- An earth wire, 2.5 mm thick, leaves a moving carriage through a long slot in a sheet cover. This part keeps it off the slot's edges while the carriage runs at 450 mm/s.
- Datum: the wire's upright axis, on the carriage's upper face. x runs along the travel, y across it.
- The cover is 1.5 thick, and 6 along the slot's front edge, with its upper face 23 above the carriage. The slot is 11 wide, centred on y 0.
- A pillar of the carriage, 22 × 8 with round ends, stands in the same slot. Its near end is at x 5.
- One M3 thread in the carriage at x 0, y 9.
- The wire arrives along the carriage from the front (−y) and turns upward.
- Room: 24 high; under the cover x −10 to 20, y −10 to 18.
- Indoors. One a machine, 40 a year.

Forty small pieces with a bore and a side opening suit printing, and ABS is smooth and tough enough for a wire that hardly moves in it.

The column is 8 mm square, as wide as the pillar, which leaves 1.5 mm to each edge of the slot. Its 4.5 mm bore passes the wire easily and leaves 1.75 mm of wall. It is 23.6 mm high, so it ends 0.6 mm above the cover and the wire never meets the sheet. A door 11 mm high in the front lets the wire enter and bend upward.

One screw can't stop the column from turning into the slot's edge. The 3 mm foot therefore has a corner that lies against the pillar's end and side with 0.2 mm of play. The part prints standing on that foot, without supports in the bore.

The part in CadQuery (millimetres):

```python
"""Wire guide. Stands in line with the rear pillars, and is as wide; its foot lies against the end and the side of the nearer one."""

import cadquery as cq

CLEAR = {3: 3.4, 4: 4.5, 5: 5.5, 6: 6.6, 8: 9}


def pair(half, middle=0):
    return (middle - half, middle + half)


X_RAIL_Y = 35
X_CARRIAGE_T = 12
PILLAR_X = pair(34)
PILLAR_L = 22
PILLAR_W = 8
PILLAR_TOP = 36
COVER_PLAY = 0.2
CHIMNEY_TOP = PILLAR_TOP - 0.4
GUIDE_AT, GUIDE_BORE, GUIDE_DOOR, GUIDE_FOOT_T, GUIDE_SCREW = (-50, X_RAIL_Y, X_CARRIAGE_T), 4.5, 11, 3, (0, 9)

half, end, rear = PILLAR_W / 2, PILLAR_X[0] - PILLAR_L / 2 - GUIDE_AT[0] - COVER_PLAY, GUIDE_SCREW[1] + PILLAR_W / 2
side = half + COVER_PLAY
height = CHIMNEY_TOP - X_CARRIAGE_T

foot = (
    cq.Workplane("XY")
    .polyline([(-half, -half), (end, -half), (end, side), (14, side), (14, side + 4), (half, rear), (-half, rear)])
    .close()
    .extrude(GUIDE_FOOT_T)
    .edges("|Z and (<X or >Y or >(1,1,0))")
    .fillet(2)
)
chimney = cq.Workplane("XY").rect(PILLAR_W, PILLAR_W).extrude(height).edges("|Z").fillet(2)
door = (
    cq.Workplane("XY")
    .box(GUIDE_BORE, half, GUIDE_DOOR, centered=(True, False, False))
    .translate((0, -half, 0))
)

guide = (
    foot.union(chimney)
    .copyWorkplane(cq.Workplane("XY", origin=(0, 0, height)))
    .pushPoints([(0, 0)])
    .hole(GUIDE_BORE)
    .pushPoints([GUIDE_SCREW])
    .hole(CLEAR[3])
    .cut(door)  # the wire comes in here
)

result = guide
```
